Please design the small gear that drives the output wheel of a steering servo. It turns freely on a fixed, hardened 1.5 mm pin at up to 610 rpm, greased, and one goes into each of 10,000 servos a year.

Measure from the fixed face under it, z = 0; another fixed face holds it down at z 7.95. The output wheel is aluminium: 35 teeth, module 0.4, pressure angle 25 degrees, shift -0.3, at z 0.15 to 4.65, on an axis 8.8 mm away. The reduction is 35:9.

A brass wheel, 2.8 mm thick, has to turn with this gear and occupies z 5.05 to 7.85. It brings in up to 0.29 N m when the steering jams; after friction, the teeth that drive the output carry about 150 N.

A 35:9 reduction on an 8.8 mm centre at module 0.4 means nine teeth. With a +0.3 shift to match the wheel, the root circle is 2.84 mm. The bore leaves a rim of only 0.66 mm, and the root stress is estimated at 510 MPa. Brass would yield. 42CrMo4 bar, tempered to 30 HRC, yields near 800 MPa and can still be turned and hobbed, so no heat treatment follows.

The gear is 7.75 mm long, which leaves 0.2 mm of end play. Full teeth run for 4.95 mm, a little more than the mating face. Above that the same teeth are turned down to stubs 3.72 mm across. The brass wheel goes over them against a shoulder, and the torque passes by shape instead of by friction.

The bore is 1.515 mm, for a running film of grease. A chamfer on the stubs leads the wheel on.

CAD program (build123d, mm):

```python
"""Third pinion. Its lower end is at z = 0 here, 0.1 above the fixed face under it; the heights in Gear and Pin count from the servo's underside."""

from math import acos, atan2, cos, degrees, hypot, pi, radians, sin, tan
from typing import NamedTuple
from build123d import *

class Gear(NamedTuple):
    """Involute spur teeth that stand from height z over a face width, thinned by their backlash; a wheel grips its pinion by press."""
    module: float
    teeth: int
    shift: float
    z: float
    face: float
    addendum: float = 1
    backlash: float = 0.008
    press: float = 0.015

    @property
    def tip_r(self):
        return self.module * (self.teeth / 2 + self.addendum + self.shift)

    @property
    def root_r(self):
        return self.module * (self.teeth / 2 - 1.25 + self.shift)

    @property
    def top(self):
        return self.z + self.face


class Pin(NamedTuple):
    """The hardened, fixed axle that the gear turns on; z is the height of its lower end."""
    d: float
    length: float

    @property
    def z(self):
        return Z_PIN_TOP - self.length


PRESSURE_ANGLE, FIRST_SHIFT, SHIFT, PINION_ADDENDUM = 25, 0.25, 0.3, 0.95
WHEEL_1 = Gear(0.3, 35, -FIRST_SHIFT, 22.5, 2.35, backlash=0.045, press=0.04)
WHEEL_3 = Gear(0.4, 24, -SHIFT, 17.65, 2.8, backlash=0.024)
PINION_3 = Gear(0.4, 9, SHIFT, 12.7, 4.95, PINION_ADDENDUM)
WEB_T = 1.25
STUB_PROUD, STUB_CHAMFER, BORE_CHAMFER = 0.1, 0.2, 0.1
AXLE_3 = Pin(1.5, 15.8)
Z_PIN_TOP = 25.3
PIN_PLAY = 0.015


def polar(radius, angle, centre=(0, 0)):
    return centre[0] + radius * cos(radians(angle)), centre[1] + radius * sin(radians(angle))


def tooth_flank(gear, tip_r):
    """Radius and half angle of five points on one involute flank, from the round root to the tip."""
    pitch_r, pressure = gear.module * gear.teeth / 2, radians(PRESSURE_ANGLE)
    base_r = pitch_r * cos(pressure)
    half = (pi / 2 + 2 * gear.shift * tan(pressure)) / gear.teeth - gear.backlash / (2 * pitch_r) + tan(pressure) - pressure
    first, last = (tan(acos(base_r / r)) for r in (max(base_r, gear.root_r + gear.module / 4), tip_r))
    rolls = [first + (last - first) * k / 4 for k in range(5)]
    return [(base_r * hypot(1, roll), degrees(half - roll + atan2(roll, 1))) for roll in rolls]


def toothed(gear, tip_r=None):
    """The outline of a gear, with its first tooth on +x; tip_r turns the teeth down."""
    flank, pitch = tooth_flank(gear, tip_r or gear.tip_r), 360 / gear.teeth
    rise, fall, next_rise = ([polar(r, turn + side * half) for r, half in flank] for turn, side in ((0, -1), (0, 1), (pitch, -1)))
    with BuildLine() as tooth:
        for points in (rise[:3], rise[2:], fall[2:], fall[:3]):
            ThreePointArc(*points)
        RadiusArc(rise[-1], fall[-1], -flank[-1][0])
        ThreePointArc(fall[0], polar(gear.root_r, pitch / 2), next_rise[0])
    with BuildSketch() as outline:
        add(Face(Wire([edge.rotate(Axis.Z, k * pitch) for k in range(gear.teeth) for edge in tooth.edges()])))
    return outline.sketch


def pinion_length(pinion, wheel):
    """The stubs end flush with the brass wheel; the case of WHEEL_1 is not used here."""
    return wheel.z + (WEB_T + STUB_PROUD if wheel is WHEEL_1 else wheel.face) - pinion.z


def stub_r(pinion):
    """A pinion's teeth are turned down to half their height where they pass through the wheel."""
    return round(pinion.root_r + 1.1 * pinion.module, 2)


pinion = PINION_3
wheel = WHEEL_3
axle = AXLE_3

length, stub, bore = pinion_length(pinion, wheel), stub_r(pinion), (axle.d + PIN_PLAY) / 2
with BuildPart() as part:
    extrude(toothed(pinion), length)
    with BuildSketch(Plane.XZ):
        Polygon((pinion.tip_r + 1, pinion.face), (stub, pinion.face), (stub, length - STUB_CHAMFER),
                (stub - STUB_CHAMFER, length), (pinion.tip_r + 1, length), align=None)
        Polygon((0, 0), (bore, 0), (bore, length - BORE_CHAMFER), (bore + BORE_CHAMFER, length), (0, length), align=None)
    revolve(axis=Axis.Z, mode=Mode.SUBTRACT)

result = part.part
```
